- Carries one motor's torque forward through a robot's forearm, inside a turning tube.
- Datum: the motor's flange face; forward is positive.
- Rear: the motor's hollow shaft has a 19 mm bore from −34 to +2 mm, with a keyway for a 6 × 6 × 28 mm key. The joint must slide lengthwise as the arm warms.
- Front: a 12.011 mm shank of the next shaft enters 30 mm deep and ends at +478 mm. A 4 mm cross pin passes through both at +493 mm.
- A bearing on that shank begins at +511 mm.
- The surrounding tube has a 22 mm bore from +20.5 mm on.
- 24 Nm peak, 3,000 rpm.
- 600 needed each year.

At 3,000 rpm a long shaft needs stiffness against whirling, and the tube limits its diameter. I use 20 mm bright bar, which leaves 1 mm all round. Alloy steel 42CrMo4 takes the torque easily: 24 Nm on the 15.5 mm round that is left under the rear keyseat gives 33 MPa.

The shaft runs from −32 to +508 mm. Its rear end is turned to 18.96 mm, so it slides in the motor's 19 mm bore. The step up to 20 mm lies at +4 mm, 2 mm clear of the motor's shaft end. The keyseat is 3.5 mm deep.

The front is bored to 11.991 mm, 30 mm deep. That grips the next shank by 0.02 mm, and the 4 mm cross hole takes the pin that secures it. The end stops 3 mm short of the bearing.

Only the two ends are turned; the bar's drawn surface stays between them.

CAD program (CadQuery, mm):

```python
"""Spin shaft. Forward is +z; the motor's flange face lies at z = -128, so a place in the brief is z + 128."""

import cadquery as cq

LEAD = 0.3  # chamfer on turned edges
PLAY, GRIP = 0.04, 0.02  # on the diameter: a spigot is smaller than its size, a shank larger than the hub that it is pressed into
STUB_GRIP = 0.011
KEY_W, KEY_H, KEY_DEPTH, KEY_LENGTH = 6, 6, 3.5, 28

MOTOR_BORE_D = 19
B6701 = (12, 18, 4)
CASE_X = -113
MOTOR_PLATE_T = 15
MOTOR_X = CASE_X - MOTOR_PLATE_T
SPIN_D, SPIN_END, STUB_D, STUB_DEPTH, STUB_PIN = 20, 380, B6701[0] + STUB_GRIP, 30, 4

spigot = (
    cq.Workplane("XY", origin=(0, 0, MOTOR_X - 32))
    .circle((MOTOR_BORE_D - PLAY) / 2)  # it slides in the motor
    .extrude(36)
    .faces("<Z").edges().chamfer(LEAD)
)
shaft = (
    cq.Workplane("XY", origin=(0, 0, MOTOR_X + 4))
    .circle(SPIN_D / 2)
    .extrude(SPIN_END - MOTOR_X - 4)
    .faces(">Z").workplane()
    .hole(STUB_D - GRIP, STUB_DEPTH)
    .faces(">Z").edges().chamfer(LEAD)
)

keyseat = (
    cq.Workplane("YZ", origin=(MOTOR_BORE_D / 2 - KEY_DEPTH, 0, MOTOR_X - 16))
    .slot2D(KEY_LENGTH, KEY_W, 90)
    .extrude(KEY_H)
)
stub_pin_hole = (
    cq.Workplane("YZ", origin=(0, 0, SPIN_END - STUB_DEPTH / 2))
    .circle(STUB_PIN / 2)
    .extrude(SPIN_D, both=True)
)

result = shaft.union(spigot).cut(keyseat).cut(stub_pin_hole)
```
